A tailless survey drone of about 1.6 kg needs its right wing, with at least 0.11 m² of area, elevon included. It must trim and keep straight without a tail.

x ahead of the firewall, y outboard from the centre line, z above ground:
- Root rib glued on at y 78.5. Its bosses reach into the wing at x 50, 76, 103 and 178.
- Joiner socket Ø12 at x 128, z 46, to y 210.
- Two spar tubes, Ø3 × 500, from x 178, z 35 and 51, swept 24°.
- Elevon hinge from x −28, y 146, z 44.5 to y 611.5, swept 15°, rising 1.6°.
- Servo 30 × 30 × 10 mm, shaft 97 mm ahead of the hinge and 89 mm along it. Its rod leaves through the top.
- Propeller radius 127 mm at x −35.
- 19 N lift at 3 g.
- Packs within 890 × 450 mm.
- 120 a year, as light as possible.

I mould this wing in foam of 150 g/L. Solid, it would hold about 1.8 L and weigh 270 g, so it gets 16 bays between foam ribs, under an upper skin of 3.2 mm, and a rebate round the underside takes a closing sheet.

Bays, spar slot, socket channel, servo pocket and lead channel all open downward with draft, so they leave the mould in one pull. Only the seat for the rib's pin boss enters from the root.

The leading edge is swept 27°. With a tail end reflexed by 2°, that lets the wing trim alone. The tip bends up on a 50 mm radius to 68° and becomes the winglet, moulded in one piece, so there is no joint to knock off.

Near the root the trailing edge is cut forward at about 42°, which keeps it some 18 mm from the propeller tips. The two spar tubes share one deep slot, one above the other, where their spacing resists bending. A narrow slot through the upper skin lets the rod out.

The model, in build123d:

```python
"""Right wing. It is drawn as the left wing, with y outboard, and mirrored at the end, so the finished part lies at negative y."""

from bisect import bisect
from functools import cache
from math import atan2, cos, degrees, hypot, radians, sin, tan
from build123d import *

SIDES = LEFT, RIGHT = 1, -1
BOSS_WALL = 2
PLAY = 0.2
ROOT_Y = 77
TIP_Y, ROOT_LE, LE_SWEEP, HINGE_SWEEP, DIHEDRAL, TIP_THICKNESS = 612.5, 242, 27, 15, 1.6, 0.56
ELEVON_Y = 146
HINGE_X = -28
HINGE_Z = 44.5
SLIT_Y = 611.5
ELEVON_CHORD, REFLEX, HINGE_THICK, EDGE_THICK, LAND = 50, 2, 7.5, 2, 10
UPPER = [(0.82, 5), (0.68, 11), (0.56, 14.5), (0.42, 17), (0.3, 17.5), (0.2, 16), (0.12, 13), (0.06, 8), (0.02, 2)]  # part of the way to the hinge, height over it at the root
NOSE_HEIGHT = -5.5
LOWER, UNDER_SLOPE = [(0.02, 0.68), (0.045, 0.93), (0.07, 1)], 1  # part of the way to the hinge, part of the drop from the nose to the flat underside
BEND_R, CANT, WINGLET_RUN, WINGLET_SECTIONS = 50, 68, 130, 11
WINGLET_ROWS = [(40, -47, -213, 0.54, 5), (62, -63, -222, 0.5, 5), (95, -99, -235, 0.35, 3), (WINGLET_RUN, -140, -248, 0.18, 1)]  # run, leading edge, trailing edge, thickness, toe
NOTCH_X, RIB_T = 35, 1.5
JOINER_AT = (128, 46)
SOCKET_D = 12
SOCKET_END = 210
PIN_AT, PIN_D, PIN_L, PIN_OUT = (50, 41.5), 4, 20, 8
LOCK_X = 76
LOCK_Z = 33
LOCK_BOSS = (10, 13, 9)
PLUG_AT = (103, 44)
PLUG = (11, 8, 5)
SPAR_AT = 0.25
SPAR_D = 3
SPAR_L = 500
SPAR_TIP_DEPTH = 11
SPAR_DRAFT = 0.6
SPAR_FORK = (11, 5, 20)
LEAD_CHANNEL = 4.5
FOAM_DRAFT = 4
GLUE = 0.1
SKIN = 3.2
SHEET_T = 1.5
SHEET_CHORD = (0.075, 0.94)
SHEET_END = 608
SHEET_LEDGE = 3.5
BAY_CORNER = 2
SPAR_BED, SOCKET_BED, SERVO_BED, FOAM_RIB = 10.5, 19.5, (55, 115), 3
FRONT_RIBS, REAR_RIBS = (213.5, 328, 436, 544), (98.5, 156, 213.5, 274, 328, 382, 436, 490, 547, 606)  # their y
SERVO_AT = (97, 89, 2.2)
SERVO = (30, 30, 10)
ARM_R = 12
SERVO_POCKET_U = (60, 105.6)
SERVO_PLUG_AT = (66, 70)
SERVO_PLUG = (8, 20, 2.6)
SLOT = [(66, 96.6), (108, 92), 6.5]  # its two centres, and its width


def through(rows, x):
    """The row at x, on curves that pass through the given rows and never overshoot them."""
    k = min(max(bisect([r[0] for r in rows], x) - 1, 0), len(rows) - 2)
    h = rows[k + 1][0] - rows[k][0]
    t = (x - rows[k][0]) / h

    def slope(i, j):
        p, q = ((rows[n + 1][j] - rows[n][j]) / (rows[n + 1][0] - rows[n][0]) for n in (max(i - 1, 0), min(i, len(rows) - 2)))
        return 2 * p * q / (p + q) if p * q > 0 else 0

    return [(1 + 2 * t) * (1 - t) ** 2 * rows[k][j] + t * (1 - t) ** 2 * h * slope(k, j) + t * t * (3 - 2 * t) * rows[k + 1][j] + t * t * (t - 1) * h * slope(k + 1, j)
            for j in range(1, len(rows[0]))]


def at_root(side, x, z, y=ROOT_Y):
    """A plane on a wing root, its z pointing outboard."""
    return Plane((x, side * y, z), x_dir=(1, 0, 0), z_dir=(0, side, 0))


def hinge_at(y):
    run = y - ELEVON_Y
    return HINGE_X - run * tan(radians(HINGE_SWEEP)), HINGE_Z + run * tan(radians(DIHEDRAL)) / cos(radians(HINGE_SWEEP))


def hinge_plane(side):
    """On an elevon's top at the inner end of its hinge: x ahead, y along the hinge toward the left, z up."""
    inner, outer = (Vector(hinge_at(y)[0], side * y, hinge_at(y)[1]) for y in (ELEVON_Y, TIP_Y))
    along = (outer - inner).normalized() * side
    up = Vector(1, 0, -tan(radians(REFLEX))).cross(along).normalized()
    return Plane(inner, x_dir=along.cross(up), z_dir=up)


HINGE = {side: hinge_plane(side) for side in SIDES}


def panel_station(y):
    """y and z of the hinge, cant, x of leading edge, hinge and trailing edge, thickness as a part of the root's, thickness at the hinge, toe."""
    x, z = hinge_at(y)
    out = (y - ROOT_Y) / (TIP_Y - ROOT_Y)
    return y, z, 0, ROOT_LE - (y - ROOT_Y) * tan(radians(LE_SWEEP)), x, x - ELEVON_CHORD, 1 - (1 - TIP_THICKNESS) * out, HINGE_THICK, 0


def winglet_station(run):
    y, z, _, le, _, te, k, _, _ = panel_station(TIP_Y)
    le, te, k, toe = through([(0, le, te, k, 0), *WINGLET_ROWS], run)
    a = min(run / BEND_R, radians(CANT))
    straight, out = run - a * BEND_R, run / WINGLET_RUN
    return (y + BEND_R * sin(a) + straight * cos(a), z + BEND_R * (1 - cos(a)) + straight * sin(a), degrees(a),
            le, te + ELEVON_CHORD * (1 - 0.35 * out), te, k, HINGE_THICK - 4.3 * out, toe)


def aerofoil(y, z, cant, le, hinge, te, k, thick, toe):
    """The reflexed section: one curve over the top and round the nose, a flat underside, and a flat-sided tail from just ahead of the hinge."""
    def at(x, t):
        t += toe * (x - te) / (le - te)
        return Vector(x, y - t * sin(radians(cant)), z + t * cos(radians(cant)))

    rise, land, nose = tan(radians(REFLEX)), 0.96, NOSE_HEIGHT * k
    drop = thick + nose + (1 - LOWER[-1][0]) * (le - hinge) * tan(radians(UNDER_SLOPE))
    points = [at(hinge + LAND, -LAND * rise), *(at(le - u / land * (le - hinge - LAND), t * k) for u, t in UPPER), at(le, nose), *(at(le - u * (le - hinge), nose - f * drop) for u, f in LOWER)]
    knots = [-land ** 0.5, *(-u ** 0.5 for u, _ in UPPER), 0, *(u ** 0.5 for u, _ in LOWER)]
    tail = [points[-1], at(hinge, -thick), at(te, (hinge - te) * rise - EDGE_THICK), at(te, (hinge - te) * rise), points[0]]
    return Wire([Edge.make_spline(points, parameters=knots), *(Edge.make_line(a, b) for a, b in zip(tail, tail[1:]))])


def underside(x, y):
    """A point on the left wing's flat underside."""
    hinge, z = hinge_at(y)
    return Vector(x, y, z - HINGE_THICK - (x - hinge) * tan(radians(UNDER_SLOPE)))


UNDERSIDE = Plane(underside(0, ROOT_Y), x_dir=underside(1, 0) - underside(0, 0), z_dir=(underside(1, 0) - underside(0, 0)).cross(underside(0, 1) - underside(0, 0)))


def on_chord(part, y, ahead=0):
    """x and y at a part of the way from the leading edge to the hinge."""
    le, hinge = panel_station(y)[3:5]
    return le - part * (le - hinge) + ahead, y


def on_notch(y, ahead=0):
    return NOTCH_X - (y - ROOT_Y) * (NOTCH_X - HINGE_X) / (ELEVON_Y - ROOT_Y) + ahead, y


def notch():
    """What is cut from the trailing edge: room for the propeller and for the elevon. Its faces lean, for draft."""
    corners = [on_notch(ROOT_Y - 3), on_notch(ELEVON_Y), (hinge_at(SLIT_Y)[0], SLIT_Y), (-260, SLIT_Y), (-260, ROOT_Y - 3)]
    top, lean = HINGE[LEFT], tan(radians(FOAM_DRAFT / 2))
    points = [Vector(x, y, top.origin.Z - top.z_dir.dot(Vector(x, y, top.origin.Z) - top.origin) / top.z_dir.Z) for x, y in corners]
    up = Vector(-lean, -lean, 1) * 30
    return Solid.extrude(Face(Wire.make_polygon([p - up for p in points])), up * 2)


def panel(y0, y1):
    return Solid.make_loft([aerofoil(*panel_station(y)) for y in (y0, y1)], ruled=True)


@cache
def wing_skin():
    winglet = Solid.make_loft([aerofoil(*winglet_station(WINGLET_RUN * k / (WINGLET_SECTIONS - 1))) for k in range(WINGLET_SECTIONS)])
    return (panel(ROOT_Y + RIB_T, TIP_Y).fuse(winglet) - notch()).solid()


def spar_plane(upper):
    """At the inner end of one of the spar's tubes, z along it. The lower lies on the wing sheet, the upper on the joiner's socket."""
    over_socket = crossing(lambda y: on_chord(SPAR_AT, y), lambda y: (JOINER_AT[0], y))
    a, b = (underside(*on_chord(SPAR_AT, y)) + Vector(0, 0, SHEET_T + GLUE + SPAR_D / 2) for y in (over_socket, TIP_Y))
    if upper:
        a, b = Vector(a.X, a.Y, JOINER_AT[1] + (SOCKET_D + SPAR_D) / 2), b + Vector(0, 0, SPAR_TIP_DEPTH)
    return Plane(a + (b - a) * ((ROOT_Y + RIB_T + 0.8 - a.Y) / (b.Y - a.Y)), x_dir=(b - a).cross(Vector(0, 0, 1)), z_dir=b - a)


def spar_slot(start, end, draft=SPAR_DRAFT):
    top = spar_plane(True)
    return channel(top.origin + top.z_dir * start, top.origin + top.z_dir * end, SPAR_D + GLUE, draft=draft)


def spar_fork():
    """The middle of the root rib's fork for the spar, where it stands on the wing sheet."""
    x, y = on_chord(SPAR_AT, ROOT_Y + RIB_T + SPAR_FORK[1] / 2)
    return underside(x, y) + Vector(0, 0, SHEET_T + PLAY)


def channel(a, b, d, deep=24, draft=FOAM_DRAFT / 2):
    """A groove from a to b with a round roof, widening downward."""
    a, b = Vector(a), Vector(b)
    side, up = (b - a).cross(Vector(0, 0, 1)).normalized(), Vector(0, 0, 1)
    lean = radians(draft)
    p, q = (a + (side * (s * cos(lean)) + up * sin(lean)) * (d / 2) for s in SIDES)
    feet = [p + side * (deep * tan(lean)) - up * deep, q - side * (deep * tan(lean)) - up * deep]
    return Solid.extrude(Face(Wire([Edge.make_three_point_arc(q, a + up * (d / 2), p), *Wire.make_polygon([p, *feet, q], close=False).edges()])), b - a)


def recess(roof, long, wide, corner, deep):
    """A pocket that opens downward from the plane of its roof."""
    faces = []
    for drop in (0, deep):
        grow = drop * tan(radians(FOAM_DRAFT))
        face = Face.make_rect(long + 2 * grow, wide + 2 * grow)
        faces.append(roof.offset(-drop) * face.fillet_2d(corner + grow, face.vertices()).outer_wire())
    return Solid.make_loft(faces, ruled=True)


def crossing(a, b):
    """The y at which two straight lines in plan meet; each gives its point for a y."""
    near, far = (a(y)[0] - b(y)[0] for y in (ROOT_Y, TIP_Y))
    return ROOT_Y + (TIP_Y - ROOT_Y) * near / (near - far)


def sheet_outline(grow=0, root=ROOT_Y + RIB_T + PLAY):
    """The wing sheet's corners, in the plane of the underside."""
    front, back, cut = (lambda y: on_chord(SHEET_CHORD[0], y, grow)), (lambda y: on_chord(SHEET_CHORD[1], y, -grow)), (lambda y: on_notch(y, 7 - grow))
    corners = [cut(root), front(root), front(SHEET_END + grow), back(SHEET_END + grow), back(crossing(back, cut))]
    return [tuple(UNDERSIDE.to_local_coords(underside(*p)))[:2] for p in corners]


def bay(y0, y1, behind, ahead_of):
    """The corners of what lies between two ribs, behind some straight lines and ahead of others."""
    y0, y1 = y0 + FOAM_RIB / 2, y1 - FOAM_RIB / 2
    corners = [(-ROOT_LE, y0), (ROOT_LE, y0), (ROOT_LE, y1), (-ROOT_LE, y1)]
    for way, line in (*((-1, line) for line in behind), *((1, line) for line in ahead_of)):
        kept = []
        for p, q in zip(corners, corners[1:] + corners[:1]):
            a, b = (way * (x - line(y)[0]) for x, y in (p, q))
            if a >= 0:
                kept.append(p)
            if a * b < 0:
                kept.append(tuple(i + (j - i) * a / (a - b) for i, j in zip(p, q)))
        corners = kept
    return corners


def bay_outlines():
    """Each bay's corners in plan: ahead of the spar and behind it, clear of the joiner's socket and of the servo."""
    nose, tail = (lambda y: on_chord(SHEET_CHORD[0], y, -SHEET_LEDGE)), (lambda y: on_chord(SHEET_CHORD[1], y, SHEET_LEDGE))
    spar_front, spar_back = (lambda y, s=s: on_chord(SPAR_AT, y, s * SPAR_BED / 2) for s in SIDES)
    socket_front, socket_back = (lambda y, s=s: (JOINER_AT[0] + s * SOCKET_BED / 2, y) for s in SIDES)
    servo_back, servo_front = (lambda y, u=u: on_chord(1, y, u / cos(radians(HINGE_SWEEP))) for u in SERVO_BED)
    cut, root, fronts, rears = (lambda y: on_notch(y, 7 + 1.3 * SHEET_LEDGE)), ROOT_Y + RIB_T + FOAM_RIB / 2, (*FRONT_RIBS, REAR_RIBS[-1]), list(zip(REAR_RIBS, REAR_RIBS[1:]))
    return [
        bay(root + SPAR_FORK[1] + 1, fronts[0], [nose], [spar_front, socket_front]), *(bay(*ys, [nose], [spar_front]) for ys in zip(fronts, fronts[1:])),
        bay(root + SPAR_FORK[1] + 1, fronts[0], [spar_back], [socket_front]),
        *(bay(*ys, [socket_back, spar_back], [tail, cut]) for ys in rears[:2]),
        bay(*rears[2], [spar_back], [servo_front]), bay(*rears[2], [servo_back], [tail]),
        *(bay(*ys, [spar_back], [tail]) for ys in rears[3:])]


def wing_bays():
    with BuildPart() as bays:
        for corners in bay_outlines():
            with BuildSketch(Plane.XY.offset(min(underside(*p).Z for p in corners) - 1)) as plan:
                Polygon(*corners, align=None)
                fillet(plan.vertices(), BAY_CORNER)
            extrude(amount=34, dir=(0, 0, 1), taper=FOAM_DRAFT / 2)
        add(panel(ROOT_Y, TIP_Y).moved(Pos(0, 0, -SKIN)), mode=Mode.INTERSECT)
    return list(bays.solids())


def sheet_rebate():
    with BuildPart() as rebate:
        with BuildSketch(UNDERSIDE.offset(-1)):
            Polygon(*sheet_outline(0.5, ROOT_Y - 1), align=None)
        extrude(amount=SHEET_T + 1, taper=FOAM_DRAFT)
    return rebate.solid()


def on_wing(side, u, v, w):
    return HINGE[side].from_local_coords((u, side * v, w))


SERVO_TOP = SERVO_AT[2] + SERVO[2] / 2
SERVO_LEAD = (SERVO_PLUG_AT[0], SERVO_PLUG_AT[1] - SERVO_PLUG[1] / 2, SERVO_TOP - SERVO_PLUG[2] / 2 - 1.5)


@cache
def wing_pockets():
    """What opens to the left wing's underside; and the pushrod's slot."""
    (_, v, w), ((u0, v0), (u1, v1), slot), (back, front), fork = SERVO_AT, SLOT, SERVO_POCKET_U, spar_fork()
    level = lambda u, v, w, turn=0: Plane(HINGE[LEFT].location * Pos(u, v, w) * Rot(0, 0, turn))
    lead_in, lead_out = Vector(PLUG_AT[0], ROOT_Y + PLUG[1] + 8, PLUG_AT[1]), on_wing(LEFT, SERVO_LEAD[0] - 1, SERVO_LEAD[1] + 2, SERVO_LEAD[2])
    return [
        sheet_rebate(), *wing_bays(),
        channel((JOINER_AT[0], ROOT_Y, JOINER_AT[1]), (JOINER_AT[0], SOCKET_END + 0.3, JOINER_AT[1]), SOCKET_D + PLAY),
        spar_slot(0, SPAR_L + 1),
        recess(Plane((fork.X, ROOT_Y + RIB_T, fork.Z + SPAR_FORK[2] + PLAY)), SPAR_FORK[0] + PLAY, 2 * SPAR_FORK[1] + PLAY, 0.3, 26),
        recess(Plane((LOCK_X, ROOT_Y + RIB_T, LOCK_Z + LOCK_BOSS[2] + PLAY)), LOCK_BOSS[0] + PLAY, 2 * (LOCK_BOSS[1] - RIB_T) + PLAY, 0.3, 14),
        recess(Plane((PLUG_AT[0], ROOT_Y + 8, PLUG_AT[1] + PLUG[2] / 2 + 2)), PLUG[0] + 4, 24, 2, 24),
        channel(lead_in, lead_out, LEAD_CHANNEL),
        recess(level((back + front) / 2, v - SERVO[1] / 2 + 4.5, SERVO_TOP), front - back, SERVO[1] + 10.2, 1.5, 20),
        recess(level((u0 + u1) / 2, (v0 + v1) / 2, w + ARM_R + 6, degrees(atan2(v1 - v0, u1 - u0))), hypot(u1 - u0, v1 - v0) + slot, slot, slot / 2 - 0.3, 32)]


PIN_BOSS = (PIN_D + 2 * BOSS_WALL, PIN_L - PIN_OUT + 1.5)


@cache
def root_pockets():
    """The seat for the boss of the root rib's pin."""
    return [Solid.make_cone(PIN_BOSS[0] / 2 + 0.4, PIN_BOSS[0] / 2 + 0.1, PIN_BOSS[1] + 1.5, at_root(LEFT, *PIN_AT, ROOT_Y - 1))]


@cache
def make_left_wing():
    with BuildPart() as wing:
        add(wing_skin())
        for pocket in wing_pockets() + root_pockets():
            add(pocket, mode=Mode.SUBTRACT)
    return wing.part


result = mirror(make_left_wing(), Plane.XZ)
```
